- Purpose: a short column that lifts a patrol robot's camera head above its roof, with the cable inside.
- Datum: its lower seat, 774 above the floor. The camera's tilt axis lies 244 above the column's top and should come to about 1143 above the floor.
- Below: a roof plate with four M6 screws from underneath, at (±47, ±47), and a rubber gasket 120 square.
- Above: a plate 117 square with four countersunk M6 screws at the same places, and a gasket.
- Both plates have a 36 mm cable hole in the middle.
- Worst load: 200 N sideways at the tilt axis.
- Rain and sun, in full view. 100 a year.

The heights leave about 125 mm for the column, which is 125.5 long. It needs the same four screw places at both ends, a hollow middle and a good surface, and an extruded section gives all three along its whole length. A year's need is about 13 m, so one small press run lasts for years. After that each piece is only sawn and tapped. 6063-T6 extrudes well and resists weather.

The section is 114 square with 8 mm chamfers, just inside both gaskets, and has 3 mm walls. Inside, the corners are filled to a 24 mm chamfer, which makes room for a 5 mm screw port at each (±47, ±47). The ports are tapped M6, 18 deep, at both ends.

The push gives 200 x 0.369 = 74 N m at the foot. Shared by two screws 94 from the opposite pair, that is about 390 N each. Eight shallow grooves run up each side, 0.6 deep, leaving 2.4 mm of wall.

The model, in CadQuery:

```python
"""Mast."""

import cadquery as cq

MAST = 114
MAST_CHAMFER = 8
MAST_WALL = 3
MAST_PORT = 47
MAST_L = 125.5
SIDES = (-1, 1)


def corners(x, y):
    return [(a * x, b * y) for a in SIDES for b in SIDES]


def discs(d, z0, z1, spots=((0, 0),)):
    return cq.Workplane("XY", origin=(0, 0, z0)).pushPoints(spots).circle(d / 2).extrude(z1 - z0)


MAST_SCREWS = corners(MAST_PORT, MAST_PORT)


def mast_outline(size, chamfer):
    return cq.Workplane("XY").rect(size, size).extrude(MAST_L).edges("|Z").chamfer(chamfer)


def make_mast():
    grooves = (
        cq.Workplane("XY")
        .rarray(MAST, 12, 2, 8)
        .rect(1.2, 2)
        .extrude(MAST_L)
    )
    return (
        mast_outline(MAST, MAST_CHAMFER)
        .cut(mast_outline(MAST - 2 * MAST_WALL, 24))
        .cut(grooves)
        .cut(grooves.rotate((0, 0, 0), (0, 0, 1), 90))
        .cut(discs(5, 0, MAST_L, MAST_SCREWS))  # screw ports
        .cut(discs(6, 0, 18, MAST_SCREWS))
        .cut(discs(6, MAST_L - 18, MAST_L, MAST_SCREWS))
    )


result = make_mast()
```
